We need the jaw of a two-handed bone-pin cutter: a rocking lever with a cutting edge in front and a driven tail behind. Two face each other, 4,000 a year in all.

Datum: the pivot bolt, with x toward the tail and y away from the other jaw. The middle plane between the jaws is y = −20; when shut, each edge stops 0.1 mm short of it. The tail bolt is at (83, 3.5). Both bolts have 10.96 mm shoulders. When open, the two tail bolts come to 16 mm apart, and the tails must meet there as the stop. A 4 mm roller at (0, −20), half in each jaw, keeps the pair in step.

Side plates 9.66 mm apart cover x = −14 to 14. The tail works in a fork 9.7 mm wide, with its floor 10 mm from the tail bolt. The edge must reach at least 33 mm ahead of the pivot. It presses with up to 30 kN on 6.35 mm steel pins. Workshops resharpen it, and it is steamed after use.

The edge needs hardness and the steam needs stainless, so I take 420 at 52 HRC. It is laser-cut from 10 mm plate, milled, hardened, then ground to 9.6 mm, which runs freely between the plates and in the fork. Both faces are bevelled alike, so one jaw turned over is the other.

The edge reaches 37 mm ahead. It is hollow-ground at R20 to 64° included, with a 0.3 mm land, and the bevels run out on R5 under the side plates.

The cut stretches the side that faces the other jaw, and the roller's 4.2 mm notch sits there. I make the jaw 34 mm deep at the pivot. With the pin 33.8 mm ahead, the nominal stress at the notch is still about 620 MPa, before any concentration. An R5 hollow, 2.7 mm deep, on each side leads the tension past it. Heavy pins should be cut deep.

The tail is rounded at 8 mm, so two tails touch with their bolts 16 mm apart.

The part in CadQuery (millimetres):

```python
"""Jaw. Bevelled alike on both faces, so that one jaw turned over is the other."""

from math import asin, atan2, cos, hypot, pi, radians, sin
import cadquery as cq

TAIL_R = 8
JAW_T = 9.6
BORE = 11
PIVOT_Y = 20
TAIL = (83, 3.5)
NOSE_X, NOSE_Y, NOSE_R = -37, -8.5, 2
BACK = (2, -31, 45)
BEVEL, HOLLOW_R = 32, 20  # hollow-ground: a wedge of about 70 degrees over the 2 mm that bite
EDGE_L, RUN_OUT_R = 25, 5  # the bevels run out under the straps
EDGE_GAP, LAND = 0.2, 0.3  # the gap on the closing stop, and the flat on the edge
NOTCH_D = 4.2
RELIEF_X, RELIEF_R, RELIEF_DEPTH = 7.5, 5, 2.8  # an open hollow on each side leads the cut's tension past the notch
RELIEFS = [(x, RELIEF_DEPTH - RELIEF_R - PIVOT_Y) for x in (RELIEF_X, -RELIEF_X)]
EDGE_Y = EDGE_GAP / 2 - PIVOT_Y
HOLLOW = (
    NOSE_X,
    EDGE_Y - HOLLOW_R * sin(radians(BEVEL)),
    LAND / 2 + HOLLOW_R * cos(radians(BEVEL)),
)  # the middle of the front hollow


def outline(plane, corners):
    """The wire of a string drawn anticlockwise round circles (x, y, r): r > 0 is a round, r < 0 a hollow, 0 a corner."""
    runs = []
    for (x0, y0, r0), (x1, y1, r1) in zip(corners, corners[1:] + corners[:1]):
        way = (x1 - x0, y1 - y0)
        angle = atan2(way[1], way[0]) - pi / 2 - asin((r1 - r0) / hypot(*way))
        out = (cos(angle), sin(angle))
        runs.append(((x0 + out[0] * r0, y0 + out[1] * r0), (x1 + out[0] * r1, y1 + out[1] * r1)))
    wire = plane.moveTo(*runs[0][0])
    for (_, end), (onward, _) in zip(runs, runs[1:] + runs[:1]):
        wire = wire.lineTo(*end)
        if hypot(onward[0] - end[0], onward[1] - end[1]) > 1e-6:
            wire = wire.tangentArcPoint(onward, relative=False)
    return wire.close()


JAW_CORNERS = [(NOSE_X, EDGE_Y, 0), (0, EDGE_Y, 0), (*TAIL, TAIL_R), BACK, (NOSE_X + NOSE_R, NOSE_Y, NOSE_R)]

jaw = (
    outline(cq.Workplane("XY", origin=(0, 0, -JAW_T / 2)), JAW_CORNERS)
    .extrude(JAW_T)
    .pushPoints([(0, 0), TAIL])
    .circle(BORE / 2)
    .cutBlind(JAW_T)
    .pushPoints([(0, -PIVOT_Y)])
    .circle(NOTCH_D / 2)
    .cutBlind(JAW_T)
    .pushPoints(RELIEFS)
    .circle(RELIEF_R)
    .cutBlind(JAW_T)
)

bevel = (
    cq.Workplane("YZ", origin=HOLLOW)
    .workplane(offset=-(EDGE_L + RUN_OUT_R))
    .circle(HOLLOW_R)
    .extrude(2 * (EDGE_L + RUN_OUT_R))
    .edges("%CIRCLE")
    .fillet(RUN_OUT_R)
)

result = jaw.cut(bevel).cut(bevel.mirror("XY"))
```
